The edge of each grapple jaw wears away on stone and concrete, and a rental yard must renew it with one spanner. This is that edge.

With the jaw open it hangs upright against the outside of an 8 mm seat, 344 wide, whose lower end is 28 above the tips. Of the seat's 17.5 holes, use the three that lie 45 above the tips, 132 apart. They take M16 plough bolts with 30 mm, 90° heads and 16.2 mm square necks. The nuts are inside the jaw. Nothing may stand out on the outer face.

The jaw closes through 60°, until its edge meets its twin's. Gripping a wide stone, the tip is pushed outward with up to 11.5 kN, perhaps all near one bolt. Allow for 600 a year, plus spares.

The push pulls the blade off its seat, so it bends about the bolts, 45 above the tip. If one bolt's third of the width takes it all, less the 30 mm head, the stress is 6 × 11,500 × 45 / (85 × 10²) = 365 MPa. That is past structural steel at 10 mm. Wear steel of 450 HB stands it easily, and lasts longer on stone.

The blade is as wide as its seat, 344, and 86 high. That puts 41 above the bolts to press on the seat and hold each bolt's pull to about twice the push.

Outline and square holes are laser-cut. The 16.6 squares keep the bolts from turning, so one spanner is enough. Countersinks 8 deep sink the heads flush. The lower edge has a 30° bevel, milled from the inner face: after 60° of closing it stands upright and meets its twin flat. Behind it, 4 mm of full edge remains, so the tip doesn't chip.

The model, in build123d:

```python
"""Blade, lying on its inner face: x along the edge, y up from the tip, z out of the jaw."""

from math import radians, tan
from build123d import *

BLADE_W, BLADE_H, BLADE_T, BEVEL, BEVEL_ANGLE = 344, 86, 10, 6, 30
BOLT_PITCH = 132
BOLT_Z = 45
PLOUGH_HEAD = 30
PLOUGH_SQUARE = 16.6
PLOUGH_SINK = 8
DOWN = (Align.CENTER, Align.CENTER, Align.MAX)


def bolt_row(height):
    return [(k * BOLT_PITCH, height) for k in (-1, 0, 1)]


def blade_blank():
    with BuildSketch() as sketch:
        Rectangle(BLADE_W, BLADE_H, align=(Align.CENTER, Align.MIN))
        with Locations(bolt_row(BOLT_Z)):
            RectangleRounded(PLOUGH_SQUARE, PLOUGH_SQUARE, 1.5, mode=Mode.SUBTRACT)
    return sketch.sketch


with BuildPart() as part:
    extrude(blade_blank(), BLADE_T)
    with BuildSketch(Plane.YZ):
        Polygon((0, 0), (BEVEL * tan(radians(BEVEL_ANGLE)), 0), (0, BEVEL), align=None)
    extrude(amount=BLADE_W / 2, both=True, mode=Mode.SUBTRACT)
    with Locations([(x, y, BLADE_T) for x, y in bolt_row(BOLT_Z)]):
        Cone(PLOUGH_HEAD / 2 - PLOUGH_SINK, PLOUGH_HEAD / 2, PLOUGH_SINK, align=DOWN, mode=Mode.SUBTRACT)

result = part.part
```
